Each motor of a quadcopter sits at the end of an arm that must survive crashes and be replaceable alone. This is the front right arm; it also serves at the rear left. Datum: machine centre, x forward, y right, in mm.

- Motor axis at (72, 86.5). Its base takes M3 screws from below, one pair 16 mm apart and one 19 mm, on crossed diagonals. A 5.8 mm clip turns below the base.
- The root is clamped between two flat plates 5 mm apart, by M3 screws from below at (26, 19.8) and (35.7, 10.2). The plates end about 77 mm from the motor axis.
- Keep clear of the boards inside x = 21, their cable inside x = 27 where y is under 9, and the next arm at y = 0.
- Three wire splices, 10.2 mm wide together, lie along the top.
- Load: 9.5 N thrust; 150 N knocks at the motor, up or down, without lasting bend.
- 1,000 a year.

A 150 N knock on a long lever calls for a strong metal that bends before it breaks. I rout the arm from 5 mm aluminium 7075, the height of the clamp gap, and anodise it.

The shank is 10.5 mm wide, just enough for the splices. A long pocket from below leaves a 1.2 mm floor on top and two side walls. It widens from 4.5 mm near the root to 7 mm near the motor, because the bending moment falls that way. At 65 mm from the motor the section modulus is 28 mm³, so the knock gives 150 × 65 / 28 = 350 MPa against about 500 MPa yield.

The root flares to take both screws and stops 0.1 mm short of the centreline. Its holes have lead-ins below.

Four radial slots each cover both screw spacings, so the motor can be turned by a quarter. A 7 mm hole clears the clip.

The part in build123d (millimetres):

```python
"""Arm, drawn underside up. The origin is on the motor's axis, at the arm's top face; x runs outward along the arm."""

import math
from build123d import *

MOTOR_X, MOTOR_Y = 72, 86.5
ARM_ANGLE, ARM_W, ARM_T = 60, 10.5, 5
M3_CLEAR = 3.2
LEAD_IN_D = 3.8  # chamfer where a screw enters a plate
MID_POST = (35.7, 10.2)
ARM_BOLT = (26, 19.8)
ARM_ROOT = [(29.5, 23.5, 6), (21.5, 24, 3), (21.5, 15, 3), (27.5, 9, 3), (27.5, 0.1, 1), (39, 0.1, 1), (41, 12, 3), (38.5, 17, 3)]  # in the frame's axes
ARM_FLARE = (-66, -73)  # where the shank's two edges run into the root
ARM_TIP = [(-17, ARM_W / 2, 6), (-10, 10.5, 5), (2, 12.3, 20), (17, 8, 25), (27.3, 0, 1)]  # about the motor's axis
ARM_WINDOW = [(10.5, 4, 1.3), (20.5, 1.4, 1.3)]
ARM_POCKET = [(-67, 2.25, 2), (-20, 3.5, 20), (-13, 3.5, 3), (-5, 2, 1.8)]
TIP_POCKET, FLANK_POCKET, ARM_FLOOR = [(9.8, 8.4, 1.8), (17, 5.8, 20), (24.5, 0, 1.8)], [(-2.4, 5, 1.8), (2.4, 5, 1.8), (2.4, 10, 1.8), (-2.4, 10, 1.8)], 1.2
MOTOR_HOLES, MOTOR_CLIP_HOLE = (16, 19), 7  # 2205 motor base: M3 at 16 x 19


def sind(a):
    return math.sin(math.radians(a))


def cosd(a):
    return math.cos(math.radians(a))


def whole(half):
    """A half outline and its mirror image."""
    return half + [(x, -y, r) for x, y, r in reversed(half) if y]


def outline(corners):
    """A face through (x, y, radius) corners, each rounded to its own radius."""
    points, ends, edges = [Vector(x, y) for x, y, _ in corners], [], []
    for k, (p, (_, _, r)) in enumerate(zip(points, corners)):
        a, b = (points[k - 1] - p).normalized(), (points[(k + 1) % len(points)] - p).normalized()
        half = math.acos(a.dot(b)) / 2
        ends.append((p + a * (r / math.tan(half)), p + (a + b).normalized() * (r / math.sin(half) - r), p + b * (r / math.tan(half))))
    for k, (start, middle, end) in enumerate(ends):
        edges.append(Edge.make_line(ends[k - 1][2], start))
        if corners[k][2]:
            edges.append(Edge.make_three_point_arc(start, middle, end))
    face = Face(Wire(edges))
    return face if face.normal_at().Z > 0 else -face


def both_sides(windows):
    return [outline([(x, side * y, r) for x, y, r in window]) for window in windows for side in (1, -1)]


def to_arm(x, y):
    """A place of the frame's front right quarter (x forward, y right), in the axes of the arm there."""
    dx, dy = x - MOTOR_X, y - MOTOR_Y
    return dx * cosd(ARM_ANGLE) + dy * sind(ARM_ANGLE), dy * cosd(ARM_ANGLE) - dx * sind(ARM_ANGLE)


ARM_HOLES = [to_arm(*ARM_BOLT), to_arm(*MID_POST)]


def arm_outline():
    root = [(*to_arm(x, y), r) for x, y, r in ARM_ROOT[1:-1]]
    return outline([(ARM_FLARE[0], ARM_W / 2, 15), *root, (ARM_FLARE[1], -ARM_W / 2, 10), *reversed(whole(ARM_TIP))])


def motor_openings():
    with BuildSketch() as openings:
        Circle(MOTOR_CLIP_HOLE / 2)
        with PolarLocations(sum(MOTOR_HOLES) / 4, 4, 45):
            SlotCenterToCenter((MOTOR_HOLES[1] - MOTOR_HOLES[0]) / 2, M3_CLEAR)
        add(outline(whole(ARM_WINDOW)))
    return openings.sketch


openings = motor_openings()
with BuildPart() as arm:
    with BuildSketch():
        add(arm_outline())
        add(openings, mode=Mode.SUBTRACT)
    extrude(amount=ARM_T)
    with BuildSketch(Plane.XY.offset(ARM_FLOOR)):
        add([outline(whole(ARM_POCKET)), outline(whole(TIP_POCKET)), *both_sides([FLANK_POCKET])])
    extrude(amount=ARM_T, mode=Mode.SUBTRACT)
    with Locations([(x, y, ARM_T) for x, y in ARM_HOLES]):
        CounterSinkHole(M3_CLEAR / 2, LEAD_IN_D / 2, counter_sink_angle=90)

result = arm.part
```
